The linkage that centres a gripper's jaws has five pivots, and each needs a journal. The swinging arm is 15 mm thick with a 25 mm hole, and must turn freely while the journal stays still. The journal stands on a steel plate 15 mm thick with an M12 thread, and can be reached from one side only.

Arms swing slowly, through up to 43 degrees, in clay dust. A jammed layer can load a link's pivot with 8.8 kN and the middle one with 17.7 kN. At 15 to a machine, we need 90 a year.

If a screw clamped the arm directly, the arm would bind or the screw would work loose. So the screw clamps a bush, and the arm turns on the bush.

The body is 16 mm long for a 15 mm arm, which leaves 0.5 mm of float on each side. At 24.92 mm diameter it has 0.08 of play in the hole. A head of 35 × 5 mm keeps the arm on. The bore is 13.5 mm for an M12 screw; a 35 mm screw goes 14 mm into the plate.

The middle pivot's 17.7 kN makes 47 MPa on the journal. Friction under the clamped bush holds only about 6 kN, so a badly jammed layer could shift it by up to 1.5 mm before the screw bears. I accept that for a rare fault. It is turned from C45 bar in one holding, drilled and parted off.

The model, in CadQuery:

```python
"""Pivot bush, drawn head down: the arm's side of the head is at z = 0, and the end at z = 16 stands on the plate."""

import cadquery as cq

CLEAR = {5: 5.5, 6: 6.6, 8: 9, 10: 11, 12: 13.5, 16: 17.5, 20: 22, 24: 25}  # ISO 273 clearance holes
LEAD_IN = 1
LINK_T = 15
LINK_PIN_D = 25
LINK_FLOAT = 0.5
PIVOT_D, PIVOT_LENGTH, PIVOT_HEAD_D, PIVOT_HEAD_T = LINK_PIN_D - 0.08, LINK_T + 2 * LINK_FLOAT, 35, 5


def turned(profile):
    """Revolves (radius, z) points about z."""
    return cq.Workplane("XZ").polyline(profile).close().revolve(360, (0, 0, 0), (0, 1, 0))


def pivot_profile():
    bore, r, head, c = CLEAR[12] / 2, PIVOT_D / 2, PIVOT_HEAD_D / 2, LEAD_IN / 2
    return [(bore, -PIVOT_HEAD_T), (head - c, -PIVOT_HEAD_T), (head, c - PIVOT_HEAD_T), (head, 0), (r, 0), (r, PIVOT_LENGTH - c), (r - c, PIVOT_LENGTH), (bore, PIVOT_LENGTH)]


result = turned(pivot_profile())
```
